- Takes the power feed's drive from the spindle's driving sleeve. One per machine, 40 a year.
- Sleeve: 45 across, with a 4 × 4 × 20 key, turning at up to 1,992 rpm.
- It sits between the sleeve's two ball bearings, whose inner rings stand 48 apart and must be clamped at that distance by one locknut. Inner rings are 54.6 across their faces; the outer rings, which stand still, begin at 55.
- Wheel: bronze, 28 teeth, module 2, for a right-handed single-start worm. Its axis passes 60 from the sleeve's axis, midway between the bearings.
- Load: up to 15 N m at the wheel, or 15 / 0.028 = 0.5 kN along the sleeve.
- Housing bore: 70.
- Oil is pumped onto the mesh.

This worm is also the spacer between the bearings. Its body is 48 long, so the locknut clamps both inner rings through it and no separate sleeve is needed.

The body is 58 across, which would rub on the outer rings. Chamfers of 2 mm bring its end faces down to 54, so they touch the inner rings only.

The wheel's pitch radius is 28, which leaves 32 for the worm: 64 pitch diameter, 68 over the thread. That clears the housing by 1 mm all round. Between keyway and thread root 5 mm of steel remain. The thread covers the middle 24 mm, and the body lies just below its root, so the cutter runs out freely.

At 1,992 rpm the thread slides on the wheel at π × 0.064 × 33.2 = 6.7 m/s. Against bronze that calls for a hard, smooth flank, hence 16MnCr5 with a case-hardened thread. The worm is turned from bar, the keyway broached, and the bore, the end faces and the thread's flanks ground after hardening, so that the worm runs true, clamps the rings squarely and slides smoothly on the bronze.

The model, in CadQuery:

```python
"""Take-off worm."""

import math
import cadquery as cq

WORM_BACKLASH = 0.3
SLEEVE_BEARINGS_Z = (340, 404)
FEED_WORM_MODULE, FEED_WORM_L = 2, 24
TAKE_OFF_D = 64
TAKE_OFF_AXIAL = FEED_WORM_MODULE / math.sqrt(1 - (FEED_WORM_MODULE / TAKE_OFF_D) ** 2)
TAKE_OFF_Z = 380
SHAFT_D, SHAFT_LEAD = 58, 2
BORE_D, BORE_LEAD = 45, 0.5
KEY_WIDTH, KEY_DEPTH = 4, 1.8  # DIN 6885: width, depth in the hub


def worm(module, diameter, middle, length, backlash=WORM_BACKLASH):
    """A right-handed worm along z; at middle, a gap lies on its -x side."""
    lead, root, tip = math.pi * module, diameter / 2 - 1.25 * module, diameter / 2 + module

    def half_gap(r):
        return math.pi * module / 4 + backlash / 2 + (r - diameter / 2) * math.tan(math.radians(20))

    outer = tip + 0.2
    groove = (
        cq.Workplane("XZ")
        .polyline([(root, -half_gap(root)), (outer, -half_gap(outer)), (outer, half_gap(outer)), (root, half_gap(root))])
        .close()
        .sweep(cq.Wire.makeHelix(lead, lead / 2, diameter / 2), isFrenet=True)
    )
    turns = math.ceil(length / lead + 1)
    body = (
        cq.Workplane("XY", origin=(0, 0, middle - length / 2))
        .circle(tip)
        .extrude(length)
        .rotate((0, 0, 0), (0, 0, 1), 50)
    )
    for k in range(-turns, turns):
        turn = groove.rotate((0, 0, 0), (0, 0, 1), 180 * (k + 1)).translate((0, 0, middle + k * lead / 2))
        body = body.cut(turn, clean=False)
    return body


def stepped(radius, half, lead, side):
    """A round bar along z, its radius changed by side over the lead at both ends."""
    return (
        cq.Workplane("XZ")
        .polyline([
            (0, -half), (radius + side, -half), (radius, -half + lead),
            (radius, half - lead), (radius + side, half), (0, half),
        ])
        .close()
        .revolve(360, (0, 0, 0), (0, 1, 0))
    )


half = SLEEVE_BEARINGS_Z[1] - TAKE_OFF_Z
shaft = stepped(SHAFT_D / 2, half, SHAFT_LEAD, -SHAFT_LEAD)
bore = stepped(BORE_D / 2, half, BORE_LEAD, BORE_LEAD)
keyway = cq.Workplane("XY").box(BORE_D / 2 + KEY_DEPTH, KEY_WIDTH, 2 * half, centered=(False, True, True))

result = worm(TAKE_OFF_AXIAL, TAKE_OFF_D, 0, FEED_WORM_L).union(shaft).cut(bore).cut(keyway)
```
